In a patrol vehicle the battery, 140 mm in x, 176 in y, 56 high and 2 kg, lies on a removable belly plate and needs a tray that stops it sliding fore and aft at 5 g, or 100 N. Four M5 studs rise 13 mm from the plate at x ±14, y ±99.5 from the battery's centre, and a separate strap over the battery uses the same studs and holds it sideways and down. Foam pads keep the battery 2 mm above the tray's floor. The whole passes a hull opening 224 mm wide in y, between motors that begin at x ±102; 200 trays a year.

Only x is left for the tray to hold, so two walls are enough: a shallow channel from 1.5 mm DC01 with two bends, zinc plated.

It is 141 mm wide inside, which gives the battery 0.5 mm on each side. The walls are 20 mm high. If the full 100 N pressed on a wall's top edge, the 176 mm beside the battery would see 100 × 18.5 / 66 = 28 MPa at the bend.

The inner bend radius is 1.5 mm, less than the pads' 2 mm, so the battery's lower edges don't ride up on it. The floor runs on to 210 mm in y to take the studs in 5.5 mm holes, and still passes the opening with 7 mm on each side.

CAD program (CadQuery, mm):

```python
"""Battery tray."""

import cadquery as cq

SHEET, BEND_R = 1.5, 1.5
CLEAR = {2: 2.4, 3: 3.4, 4: 4.5, 5: 5.5, 6: 6.6}  # clearance holes
BATTERY = (140, 176, 56)
TRAY_H = 20
FOOT_Y = 105
STUDS = (28, 199)

x = BATTERY[0] / 2 + 0.5 + SHEET

inside = (
    cq.Workplane("XY", origin=(0, 0, SHEET))
    .box(2 * (x - SHEET), 2 * FOOT_Y, TRAY_H - SHEET, centered=(True, True, False))
    .edges("|Y and <Z")
    .fillet(BEND_R)
)

tray = (
    cq.Workplane("XY")
    .box(2 * x, 2 * FOOT_Y, TRAY_H, centered=(True, True, False))
    .edges("|Y and <Z")
    .fillet(BEND_R + SHEET)
    .cut(inside)
    .faces("<Z")
    .workplane(origin=(0, 0, 0))
    .rarray(*STUDS, 2, 2)
    .hole(CLEAR[5])
)

result = tray
```
